Between a cornet's first valve and the flare of its bell, about 500 mm of widening tube runs up, turns over and comes down as the bell's stem; it is made up of two halves that meet on the plane of its centreline, and this is the half facing the valves, needed 3,000 times a year. From the joint with the flare as datum, the flare is 40 mm outside there and its stepped neck, 39 mm outside, reaches 4 mm into the stem; a ferrule of 12.53 mm bore opens upward 222 mm above the joint, on a parallel axis 80.7 mm away, and the case ends 400 mm above it. Braces with fitted feet hold this half at 145, 195 and 270 mm, and it carries moist breath.

A long taper that also curves is hard to bend from tube without flattening it. As two half shells it can be pressed from brass C260 sheet, 0.46 mm thick: the whole centreline lies in one plane, so the shell has no undercut and its seams are open to the torch. After brazing, the tube is rolled smooth.

The stem rises 281 mm and narrows from 40 to 16.4 mm outside. The crook turns 180° at a 49 mm radius, which spans 98 mm. Two opposite bends of 41 mm radius and about 38° bring the tail back to the 80.7 mm that the ferrule asks. Along the crook the outside shrinks to 12.5 mm, and a straight tail enters the ferrule by about 5 mm.

The top lies about 338 mm above the flare joint, inside the case. At the bottom the plain end slips over the flare's stepped neck, which leaves the outside flush.

CAD program (FreeCAD, mm):

```python
"""Bell crook front half.

The origin is on the centreline at the top of the stem: X points up, Y toward the ferrule's axis and Z toward the valves.
The joint with the flare is at x = -281. Heights among the constants count from the bell's rim, 50 below that joint.
"""

from math import acos, ceil, copysign, cos, degrees, hypot, radians, sin
import FreeCAD as App
import Part
from FreeCAD import Vector

TUBE = 12.5
SHEET = 0.46
SOLDER = 0.05
LAP, BUTT = 3, 0.2  # depth of a soldered socket, and the gap between two tube ends in it
BELL_Y = 27
VALVE_Z = 220
VALVE_PITCH = 25
BELL_PORT = 280
COPE = 5.5
KNUCKLE_R = 18
KNUCKLE_FOOT = 1
BELL_X = 80.5
BELL_D = 123.2
RIM_WIRE = 2
RIM_SLOPE = 20
BELL = [(16.4, 331), (18.6, 260), (22.6, 178), (25.8, 130), (31.2, 82), (40, 50), (58, 26), (86, 9.5)]
STEM_END = 50
RIM_R = RIM_WIRE / 2 + SOLDER + SHEET
HOOP_R = BELL_D / 2 - RIM_R
CROOK_R, TAIL_R = 49, 41


def polar(radius, angle, z=0):
    return Vector(radius * cos(radians(angle)), radius * sin(radians(angle)), z)


def move_length(move):
    return move[0] * radians(abs(move[1])) if isinstance(move, tuple) else move


def travel(at, heading, move, s):
    """The point and heading at fraction s of a straight or a (radius, angle) bend."""
    if isinstance(move, tuple):
        radius, angle = copysign(move[0], move[1]), move[1]
        turned = heading + s * angle
        return at + polar(radius, heading + 90) + polar(radius, turned - 90), turned
    return at + polar(s * move, heading), heading


def bell_outline():
    """The outside of the bell, from its neck to where the rim begins to curl."""
    rim, slope = Vector(HOOP_R, RIM_R, 0) + polar(RIM_R - SHEET, -90 - RIM_SLOPE), polar(1, -RIM_SLOPE)
    start = Vector(BELL[1][0] / 2 - BELL[0][0] / 2, BELL[1][1] - BELL[0][1], 0)
    start.normalize()
    curve = Part.BSplineCurve()
    curve.interpolate(
        Points=[Vector(d / 2, z, 0) for d, z in BELL] + [rim],
        InitialTangent=start,
        FinalTangent=slope,
    )
    return curve


def bell_radius(z):
    """The outside radius of the bell at height z, found by bisection along its outline."""
    low, high = OUTLINE.FirstParameter, OUTLINE.LastParameter
    for _ in range(40):
        middle = (low + high) / 2
        if OUTLINE.value(middle).y > z:
            low = middle
        else:
            high = middle
    return OUTLINE.value((low + high) / 2).x


def crook_radius(along):
    """The outside radius at a distance along the crook, measured from the bell's neck."""
    if along < -1:
        return bell_radius(BELL[0][1] + along)
    return max(BELL[0][0] - (BELL[0][0] - TUBE) * along / TAPER, TUBE) / 2


def ring(centre, way, r):
    circle = Part.Circle(centre, polar(1, way), r)
    circle.XAxis = Vector(0, 0, -1)  # keeps the seam in the back half
    return Part.Wire(circle.toShape())


OUTLINE = bell_outline()

# Where the socket begins on the bell knuckle
KNUCKLE_TURN = radians(360 - BELL_PORT)
MOUTH_Y = (COPE + KNUCKLE_FOOT) * sin(KNUCKLE_TURN) + KNUCKLE_R * (1 - cos(KNUCKLE_TURN))
MOUTH_Z = VALVE_Z + VALVE_PITCH + (COPE + KNUCKLE_FOOT) * cos(KNUCKLE_TURN) + KNUCKLE_R * sin(KNUCKLE_TURN)

STEM_L, TAIL_SPAN = BELL[0][1] - STEM_END, hypot(BELL_X, BELL_Y - MOUTH_Y)
TAIL_ANGLE = degrees(acos(1 - (2 * CROOK_R - TAIL_SPAN) / (2 * TAIL_R)))
BELL_CROOK = [
    (CROOK_R, 180),
    (TAIL_R, TAIL_ANGLE),
    (TAIL_R, -TAIL_ANGLE),
    BELL[0][1] - 2 * TAIL_R * sin(radians(TAIL_ANGLE)) - MOUTH_Z - LAP - BUTT,
]
TAPER = sum(move_length(move) for move in BELL_CROOK[:-1])

# The stem, each bend and the straight tail are lofted in turn
lofts = []
at, heading, along = Vector(-STEM_L, 0, 0), 0, -STEM_L
for move in [STEM_L, *BELL_CROOK]:
    length = move_length(move)
    count = ceil(length / 10)
    outside, bore = [], []
    for k in range(count + 1):
        centre, way = travel(at, heading, move, k / count)
        r = crook_radius(along + k / count * length)
        outside.append(ring(centre, way, r))
        bore.append(ring(centre, way, r - SHEET))
    outer = Part.makeLoft(outside, True, False, False, 8)
    inner = Part.makeLoft(bore, True, False, False, 8)
    lofts.append(outer.cut(inner))
    at, heading = travel(at, heading, move, 1)
    along += length

# The front half is the part above z = 0
front = Part.makeBox(400, 200, 50, Vector(-300, -50, 0))
result = lofts[0].fuse(lofts[1:]).common(front)
Part.show(result)
```
